The flight computer of a spraying drone rides in this part, ahead of the main frame; 4,000 are made a year. Measure from the lower edge of the frame's front face, which leans back 1 degree. M5 threads lie there at y = ±54, heights 17 and 64 mm, with cables passing between them through an opening 50 mm high, 80 mm wide at its foot and 72 mm at its top. A floor plate runs underneath. Four M4 rubber mounts for the computer stand at x = 67 and 159, y = ±40, and a 24 mm cable grommet at x = 135, whose flange is 26 mm wide and whose 20 mm bore stays open round a 4.4 mm cable.

A cover closes the top at height 80; its edge spreads out toward the frame, and narrows from 144 mm wide at x = 25 to 110 mm at x = 201. A 0.62 kg radar in front bolts to both flanks with M4 screws at x = 182, heights 15 and 65, and its lead enters at y = -20, height 13.5. The computer gives off about 8 W, and any water must drain.

The tray has to locate a computer and brace a radar, so I want a stiff open box. Glass-filled nylon moulds it in one piece, with a depth of 80 mm and flanks that run straight from the frame to x = 35, then follow the cover's edge to within 1 mm. Skin and floor are 2.5 mm; the wall against the frame is 3.5 mm, because four screws hold the tray to the frame there. That wall leans 1 degree, which matches the frame and is also the draft. Inside corners have a 1.3 mm radius, about half the skin.

A 72 x 44 mm window lets the cables through from the frame. Eight slots in each flank, 2.4 mm high and near the top, let warm air out. The hole round the grommet is 32 mm, so it clears the grommet's flange. Slides in the mould form window and slots; the screw holes in the walls and the 12 mm hole for the radar's lead are drilled in a jig, which saves a slide at the front and keeps the others small.

The model, in build123d:

```python
"""Nose tray. The lower edge of the frame's front face lies at x = 115, z = 498."""

import math
from collections import namedtuple
from functools import cache
from build123d import *

X, Y, Z = Vector(1, 0, 0), Vector(0, 1, 0), Vector(0, 0, 1)
DRAFT = 1
COVE = 1.3  # inside corners of the mouldings: half their wall
CLEAR = {3: 3.4, 4: 4.5, 5: 5.5, 6: 6.6, 8: 9}  # ISO 273 medium
FRAME_X = 115
FRAME_Z = 498
DECK_Z = 578
DRAIN_D = 20
NOSE_PLAN = [(FRAME_X - 1.4, 72), (150, 72, 30), (316, 55, 12)]
SKIN = 2.5
NOSE_SCREWS = [(y, z) for y in (-54, 54) for z in (515, 562)]
COMPUTER_X = 220
DAMPERS = [(x, y) for x in (-38, 54) for y in (-40, 40)]
RADAR_LEAD = (338, -20, 511.5)
RADAR_EAR_X = 297
RADAR_EAR_Z = (513, 563)
Drilling = namedtuple("Drilling", "at along d depth tap thread ream flat", defaults=(0, 0, False, False))


def sin(angle):
    return math.sin(math.radians(angle))


def cos(angle):
    return math.cos(math.radians(angle))


def tan(angle):
    return math.tan(math.radians(angle))


def level(z):
    """The sketch plane (x, y) at a height."""
    return Plane.XY.offset(z)


def across(x):
    """The sketch plane (y, z) at a station."""
    return Plane.YZ.offset(x)


def beside(y):
    """The sketch plane (x, z) at a distance from the middle."""
    return Plane.XZ.offset(-y)


def outline(points, plane):
    """A sketch through corners (u, v) or (u, v, radius)."""
    spots, ends = [Vector(*p[:2]) for p in points], []
    for k, (spot, point) in enumerate(zip(spots, points)):
        radius = point[2] if len(point) > 2 else 0
        back, on = (spots[k - 1] - spot).normalized(), (spots[(k + 1) % len(spots)] - spot).normalized()
        half = back.get_angle(on) / 2
        ends.append([spot + back * radius / tan(half), spot + (back + on).normalized() * (radius / sin(half) - radius), spot + on * radius / tan(half)] if radius > 0 else [spot])
    edges = []
    for here, there in zip(ends, ends[1:] + ends[:1]):
        if len(here) == 3:
            edges.append(Edge.make_three_point_arc(*here))
        if (there[0] - here[-1]).length > 1e-6:
            edges.append(Edge.make_line(here[-1], there[0]))
    return plane * Face(Wire(edges))


def inset(points, by):
    """The corners of an outline that lies so far inside another."""
    spots = [Vector(*p[:2]) for p in points]
    turn = math.copysign(1, sum(a.cross(b).Z for a, b in zip(spots, spots[1:] + spots[:1])))
    moved = []
    for k, (spot, point) in enumerate(zip(spots, points)):
        a, b = (spot - spots[k - 1]).normalized(), (spots[(k + 1) % len(spots)] - spot).normalized()
        to = spot + Z.cross(a + b) * (turn * by / (1 + a.dot(b)))
        radius = max(point[2] - by * math.copysign(1, turn * a.cross(b).Z), 0) if len(point) > 2 and point[2] else 0
        moved.append((to.X, to.Y, radius))
    return moved


def oblong(u0, u1, v0, v1, radius=0):
    return [(u0, v0, radius), (u1, v0, radius), (u1, v1, radius), (u0, v1, radius)]


def about_u(half):
    """A half outline, completed by its image in the first axis."""
    return [*half, *((p[0], -p[1], *p[2:]) for p in half[::-1])]


def pad(sketch, way, draft=0, mode=Mode.ADD):
    """Extrudes a sketch by a vector; with draft it narrows on the way."""
    extrude(sketch if sketch.normal_at().dot(way) > 0 else Face(sketch.mirror(Plane(sketch)).wrapped), way.length, dir=way.normalized(), taper=draft, mode=mode)


def cut(sketch, way, draft=0):
    pad(sketch, way, draft, Mode.SUBTRACT)


def post(d, at, way, draft=0, mode=Mode.ADD):
    turned([(0, 0), (d / 2, 0), (d / 2 - way.length * tan(draft), way.length), (0, way.length)], at, way, mode)


def well(d, at, way, draft=0):
    post(d, at, way, draft, Mode.SUBTRACT)


def turned(points, at=(0, 0, 0), way=Z, mode=Mode.ADD):
    """Revolves corners (radius, height) about an axis."""
    way = way.normalized()
    out = Plane(at, z_dir=way).x_dir.rotate(Axis((0, 0, 0), way), 37)
    revolve(outline(points, Plane(at, x_dir=out, z_dir=out.cross(way))), Axis(at, way), mode=mode)


def folds(body):
    """The angle by which a body's skin turns at each edge; it is negative in an inside corner."""
    faces = {}
    for face in body.faces():
        for edge in face.edges():
            faces.setdefault(edge, []).append(face)
    normals = {edge: [face.normal_at(edge @ 0.5) for face in pair] for edge, pair in faces.items() if len(pair) == 2 and edge.length > 0.01}
    return {edge: math.copysign(a.get_angle(b), a.cross(b).dot(edge % 0.5)) for edge, (a, b) in normals.items()}


def inside_corners(body):
    return [edge for edge, angle in folds(body).items() if angle < -20]


def drilled(at, along, d, depth):
    return Drilling(Vector(at), along, d, depth)


def drill(holes):
    """Cuts holes as drill, reamer, spot facer and tap leave them."""
    tools = []
    for hole in holes:
        mouth = [(hole.tap / 2, -1), (hole.tap / 2, hole.thread), (hole.d / 2, hole.thread)] if hole.tap else [(hole.d / 2, -1)]
        with BuildPart(mode=Mode.PRIVATE) as tool:
            turned([(0, -1), *mouth, (hole.d / 2, hole.depth), (0, hole.depth + (0 if hole.flat else 0.3 * hole.d))], hole.at, hole.along)
        tools.append(tool.part)
    for tool in tools:
        add(tool, mode=Mode.SUBTRACT)


def point(place, *at):
    return (place * Pos(*at)).position


def heading(place, way):
    return point(place, *way) - place.position


FORWARD = Vector(cos(DRAFT), 0, sin(DRAFT))


def on_end_wall(sx, y, z):
    """A point of the frame's front or rear face."""
    return Vector(sx * (FRAME_X - (z - FRAME_Z) * tan(DRAFT)), y, z)


def on_nose_side(s, x, z):
    """A place on the outside of the nose tray's left (1) or right wall: x forward along it, z out of it."""
    (x0, y0, _), (x1, y1, _) = NOSE_PLAN[1:]
    along = Vector(x1 - x0, s * (y1 - y0)).normalized()
    out = Z.cross(along) * s
    return Plane(Vector(x0, s * y0, z) + along * (x - x0) / along.X - out * (DECK_Z - z) * tan(DRAFT), x_dir=along, z_dir=out - Z * tan(DRAFT)).location


POD_PORT = (250, 0)  # it also drains the nose
DAMPER_FEET = [(COMPUTER_X + x, y) for x, y in DAMPERS]
NOSE_WALL = 3.5
RADAR_EARS = [on_nose_side(s, RADAR_EAR_X, z) for s in (1, -1) for z in RADAR_EAR_Z]
NOSE_HOLES = [*(drilled(on_end_wall(1, y, z), FORWARD, CLEAR[5], 5) for y, z in NOSE_SCREWS), drilled((NOSE_PLAN[-1][0], *RADAR_LEAD[1:]), -X, 12, 6),
              *(drilled(ear.position, heading(ear, -Z), CLEAR[4], 4) for ear in RADAR_EARS)]
NOSE_WINDOW = oblong(-36, 36, 504, 548, 8)
LOUVRES = [oblong(*span, z - 1.2, z + 1.2, 1) for span in ((192, 238), (160, 186)) for z in range(556, 572, 5)]


@cache
def nose_moulding():
    plan, depth = about_u(NOSE_PLAN), DECK_Z - FRAME_Z
    with BuildPart() as nose:
        pad(outline(plan, level(DECK_Z)), -Z * depth, DRAFT)
        room = [(max(x, plan[0][0] + NOSE_WALL), y, r) for x, y, r in inset(plan, SKIN)]
        cut(outline(room, level(DECK_Z)), -Z * (depth - SKIN), DRAFT)
        fillet(inside_corners(nose), COVE)
        for x, y in DAMPER_FEET:
            well(CLEAR[4], (x, y, FRAME_Z), Z * SKIN)
        well(DRAIN_D + 12, (*POD_PORT, FRAME_Z), Z * SKIN, DRAFT)
        cut(outline(NOSE_WINDOW, across(FRAME_X - 3)), X * 8)
        for louvre in LOUVRES:
            cut(outline(louvre, beside(-80)), Y * 160)
    return nose.part


with BuildPart() as nose:
    add(nose_moulding())
    drill(NOSE_HOLES)

result = nose.part
```
